Two of these insulate the steel core of a current transformer from the 0.75 mm enamelled wire wound tightly round them, so 20,000 are needed a year. The core is a rounded rectangular ring with an eye of 174 × 90 mm, inner corners of 14 mm radius, 9.2 mm of build and 12 mm of height; its edges are sharp, and squeezing it sideways spoils its magnetic properties. Each piece covers one half of the core's height, and the coil may reach 125 °C. Everything added here lengthens each of the 3,200 turns.

The wire must never touch the core's edges, and its tension must not reach the core's sides. Each trough is a channel that follows the ring with 1 mm of play inside and outside the build, 11.2 mm wide at the rim.

Walls and floor are 1.5 mm, kept thin because every turn goes round them. The outer edges at the floor have a 1.5 mm radius, so the enamel bends over a curve.

The channel is 5.85 mm deep for a 6 mm half height. The two rims therefore stay 0.3 mm apart, and the winding draws both floors onto the core. Glass-filled, flame-retardant PBT stands the heat. The trough is moulded with its parting at the rim and 0.5 degrees of draft.

The model, in build123d:

```python
"""Core trough. The rims stay just apart, so that the winding draws both floors onto the core."""

from build123d import *

RIB_DRAFT = 0.5
PLAY = 0.15
CORE_W, CORE_H, CORE_R, CORE_BUILD, CORE_STRIP = 174, 90, 14, 9.2, 12  # eye, build and strip width
CORE_PLAY = 1
TROUGH_T = 1.5


def core_band(grow=0):
    """The core's outline, grown inward and outward."""
    with BuildSketch() as band:
        for reach, mode in ((CORE_BUILD + grow, Mode.ADD), (-grow, Mode.SUBTRACT)):
            RectangleRounded(CORE_W + 2 * reach, CORE_H + 2 * reach, CORE_R + reach, mode=mode)
    return band.sketch


def trough_form(grow, floor):
    """A drafted band from a trough's rim up to this height."""
    rim = Plane.XY.offset(PLAY)
    with BuildPart() as form:
        with BuildSketch(rim):
            add(core_band(grow))
        extrude(amount=floor - PLAY)
        draft(form.faces().filter_by(Plane.XY, reverse=True), rim, RIB_DRAFT)
    return form.part


with BuildPart() as trough:
    add(trough_form(CORE_PLAY + TROUGH_T, CORE_STRIP / 2 + TROUGH_T))
    fillet(trough.edges().group_by(Axis.Z)[-1], TROUGH_T)
    add(trough_form(CORE_PLAY, CORE_STRIP / 2), mode=Mode.SUBTRACT)

result = trough.part
```
